This is the first gear of a servo's train, fixed to the motor shaft. Heights are from the motor's front face.

The shaft is 1 mm in diameter and ends at 2.6 mm; its last 1.6 mm carry a straight knurl with crests of 1.08. A 4 mm nose round the shaft stands 0.7 mm high.

The pinion drives an aluminium wheel of 41 teeth, module 0.3, 20° pressure angle, profile shift −0.5, at a centre distance of 7.35 mm. The wheel's face runs from 1.45 to 2.35 mm. The reduction has to be a little over 5:1.

It turns in a pocket 3.5 mm across with a ceiling at 2.8 mm. It runs greased at up to 16,000 rpm and gives 2.8 mN m at stall, in both directions. We need 200,000 a year.

41 teeth at just over 5:1 means eight on this side, and the centre distance of 7.35 mm agrees. Eight unshifted teeth would be deeply undercut by the hob. A shift of +0.5 removes nearly all of that and matches the wheel's −0.5.

The shift also makes the teeth pointed, so I take 0.15 module off the tips to keep some land. The tip diameter comes to 3.21 mm, which leaves about 0.14 mm to the pocket.

The tooth load is small: 2.8 mN m on a 1.2 mm pitch radius is 2.3 N. Brass is enough, and it turns and hobs cleanly from 3.5 mm rod. The knurl bites into a plain 1 mm bore, and the 1.95 mm root leaves 0.47 mm of wall to hold it.

The pinion is 1.6 mm long, as long as the knurl. Flush with the shaft's end it spans 1.0 to 2.6 mm, so the wheel's whole face is in mesh.

The model, in FreeCAD:

```python
"""Motor pinion, drawn upside down: z = 0 is its end toward the motor, 1 mm above the motor's front face, and z = -1.6 is its free end.

WHEEL_Z and STACK_TOP are heights from the servo's underside, where the motor's front face is at 14.9.
"""

import FreeCAD as App
import Part
from FreeCAD import Vector
from math import acos, cos, pi, radians, sin, tan

MODULE = {1: 0.3, 2: 0.3, 3: 0.3, 4: 0.4}  # by stage, from the motor; 0.3 is the finest hob
PINION_TEETH = {1: 8, 2: 9, 3: 9, 4: 13}
WHEEL_FACE = {1: 0.9, 2: 1.6, 3: 2.4, 4: 2.8}
WHEEL_Z = {1: 16.35, 2: 17.55, 3: 22.7, 4: 19.6}  # undersides
WHEEL_BORE = {1: 2.5, 2: 2.5, 3: 3}  # reamed
PRESSURE_ANGLE, SHIFT = 20, 0.5  # pinions are shifted out, wheels in
BACKLASH = {1: 0.02, 2: 0.02, 3: 0.01, 4: 0.01}  # off each gear's teeth
TOPPING = 0.15  # modules off the pinions' tips, which keeps their land
PRESS = 0.02
BREAK = 0.1
GEAR_GAP = 0.3
HAT_WEB = 1.7
HAT_H = WHEEL_Z[3] - GEAR_GAP - WHEEL_Z[2]
STACK_TOP = 25.2  # upper ends of the second and third gear
PILOT_H = 0.35  # the stage 2 pinion's spigot stands this far out of the stage 1 wheel
PINION_D = {n: MODULE[n] * (PINION_TEETH[n] + 2 + 2 * (SHIFT - TOPPING)) for n in MODULE}
PINION_L = {1: 1.6, 2: 2.1, 3: STACK_TOP - WHEEL_Z[2] - HAT_H, 4: 3.3}  # toothed lengths
SPIGOT_L = {2: WHEEL_FACE[1] + PILOT_H, 3: HAT_WEB, 4: STACK_TOP - WHEEL_Z[3]}
MOTOR_SHAFT_D = 1


def turned(profile):
    """A solid of revolution about z through (diameter, z) points."""
    points = [Vector(d / 2, 0, z) for d, z in profile]
    face = Part.Face(Part.makePolygon(points + points[:1]))
    return face.revolve(Vector(0, 0, 0), Vector(0, 0, 1), 360)


def spline(points):
    curve = Part.BSplineCurve()
    curve.interpolate(points)
    return curve.toShape()


def tooth_gaps(stage, count, shift, tip_d, z0, z1):
    """The involute gaps that a hob cuts between z0 and z1; a tooth stands on +x."""
    module, alpha = MODULE[stage], radians(PRESSURE_ANGLE)
    pitch_r = module * count / 2
    base_r, root_r, tip_r = pitch_r * cos(alpha), pitch_r - (1.25 - shift) * module, tip_d / 2
    tooth = module * (pi / 2 + 2 * shift * tan(alpha)) - BACKLASH[stage]
    involute = lambda a: tan(a) - a
    half_gap = lambda r: pi / count - tooth / (2 * pitch_r) - involute(alpha) + involute(acos(min(base_r / r, 1)))
    flank = lambda r, side: Vector(r * cos(half_gap(r)), side * r * sin(half_gap(r)), z0)
    foot_r, clear_r = max(base_r, root_r + 0.35 * module), tip_r + module / 20
    radii = [foot_r + (clear_r - foot_r) * (k / 4) ** 1.5 for k in range(5)]
    foot = flank(foot_r, 1)
    rounded_root = [
        Vector(foot.x - (foot.x - root_r) * cos(radians(a)) ** 0.8, foot.y * sin(radians(a)), z0)
        for a in (-60, -30, 0, 30, 60)
    ]
    edges = []
    for side in (-1, 1):
        edges.append(spline([flank(r, side) for r in radii]))
        edges.append(Part.LineSegment(flank(clear_r, side), Vector(tip_r + module, 0, z0)).toShape())
    edges.append(spline([flank(foot_r, -1), *rounded_root, foot]))
    gap = Part.Face(Part.Wire(Part.sortEdges(edges)[0])).extrude(Vector(0, 0, z1 - z0))
    return [gap.rotated(Vector(0, 0, 0), Vector(0, 0, 1), (180 + 360 * k) / count) for k in range(count)]


def pinion_profile(stage):
    """Outside of a pinion's blank as (diameter, z): the teeth lie below z = 0, the spigot above."""
    tip, low = PINION_D[stage], -PINION_L[stage]
    free_end = [(tip - 2 * BREAK, low), (tip, low + BREAK)]
    if stage not in SPIGOT_L:
        return [*free_end, (tip, -BREAK), (tip - 2 * BREAK, 0)]
    spigot, end = WHEEL_BORE[stage - 1] + PRESS, SPIGOT_L[stage]
    return [*free_end, (tip, 0), (spigot, 0), (spigot, end - BREAK), (spigot - BREAK, end)]


def pinion_hobbed_to(stage):
    """Where the teeth end: they run on as serrations through a spigot that is larger than their root."""
    root = MODULE[stage] * (PINION_TEETH[stage] - 2.5 + 2 * SHIFT)
    return SPIGOT_L[stage] if stage in SPIGOT_L and WHEEL_BORE[stage - 1] > root else 0


stage = 1
bore = MOTOR_SHAFT_D

outside = pinion_profile(stage)
low, end = outside[0][1], outside[-1][1]
blank = turned([(bore, low + BREAK), (bore + 2 * BREAK, low), *outside, (bore + 2 * BREAK, end), (bore, end - BREAK)])
blank.rotate(Vector(0, 0, 0), Vector(0, 0, 1), 180 / PINION_TEETH[stage])  # puts the seam in a gap, so no tooth is split
gaps = tooth_gaps(stage, PINION_TEETH[stage], SHIFT, PINION_D[stage], low, pinion_hobbed_to(stage))

result = blank.cut(gaps)
Part.show(result)
```
